Each motor of a small gearbox has a belt idler that runs on one of the motor's own M3 fixing screws. This part carries the idler's bearings at belt height above the motor plate.

- Plate face at z = 0. The screw passes a slot there, 3.4 wide and 5.4 long, in which the motor slides to tension the belt.
- Idler: three ball bearings, 3 bore x 10 x 4, stacked on the screw. Their inner rings are 5.2 across, and the outer rings must turn freely.
- The 6 mm wide belt is centred at z = 10.5 on one motor and at z = 12.8 on the other. The same part must serve both.
- The screw is an M3 x 25 through bearings, post and the 3 mm plate. The motor's thread is 5 deep.
- Belt force on the idler: up to 50 N sideways.
- Eight a year, two in each gearbox.

One height has to suit both belts. At 5.5 mm the three bearings span z = 5.5 to 17.5, which covers both belts, the lowest edge being at 7.5 and the highest at 15.8. The M3 x 25 screw then enters the motor by 4.5 mm of its 5.

It is a plain turned part in 6061-T6 with a 3.1 bore. The foot is 9 across, so it bridges the 5.4 slot and bears on the plate all round. The top steps down to a land 5 across and 0.6 high, which clamps the inner ring and leaves the outer ring free.

The land is the narrowest joint. The higher belt pulls 7.3 mm above it, so 50 N makes 0.37 N m. On a radius of 2.3 the idler would tip over at about 160 N of clamping. To keep the land's face, 4.6 across with its 3.1 bore, closed all round takes about 440 N. The foot is wider, but it lies over the slot and 12.8 mm below the belt, and needs about 500 N. An M3 screw tightened to 0.6 N m gives about 1000 N, which is enough for both.

CAD program (FreeCAD, mm):

```python
"""Idler post. Its foot bridges the slot of the motor's screw; its land carries the idler's inner rings."""

import FreeCAD as App
import Part
from FreeCAD import Vector

CHAMFER = 0.3
SEAT_CHAMFER = 0.2
IDLER_POST_D, IDLER_POST_L, IDLER_POST_BORE, IDLER_LAND = 9, 5.5, 3.1, (5, 0.6)


def profile(*points):
    """A half section through the z axis, from (radius, z) points."""
    corners = [Vector(r, 0, z) for r, z in points]
    return Part.Face(Part.makePolygon(corners + corners[:1]))


def steps(*rounds, edge=CHAMFER):
    """The (radius, z) outline of (diameter, z from, z to) rounds, with their outer corners broken."""
    points = [(0, rounds[0][1])]
    for k, (d, z0, z1) in enumerate(rounds):
        r = d / 2
        below = k == 0 or rounds[k - 1][0] < d
        above = k == len(rounds) - 1 or rounds[k + 1][0] < d
        points += [(r - edge, z0), (r, z0 + edge)] if below and edge else [(r, z0)]
        points += [(r, z1 - edge), (r - edge, z1)] if above and edge else [(r, z1)]
    return points + [(0, rounds[-1][2])]


def hole(at, d, z0, z1):
    """A round hole along z."""
    return Part.makeCylinder(d / 2, abs(z1 - z0), Vector(*at, min(z0, z1)))


IDLER_POST_ROUNDS = (IDLER_POST_D, 0, IDLER_POST_L - IDLER_LAND[1]), (IDLER_LAND[0], IDLER_POST_L - IDLER_LAND[1], IDLER_POST_L)

part = profile(*steps(*IDLER_POST_ROUNDS, edge=SEAT_CHAMFER)).revolve(Vector(0, 0, 0), Vector(0, 0, 1), 360)
part = part.cut(hole((0, 0), IDLER_POST_BORE, 0, IDLER_POST_L))

result = part
Part.show(result)
```
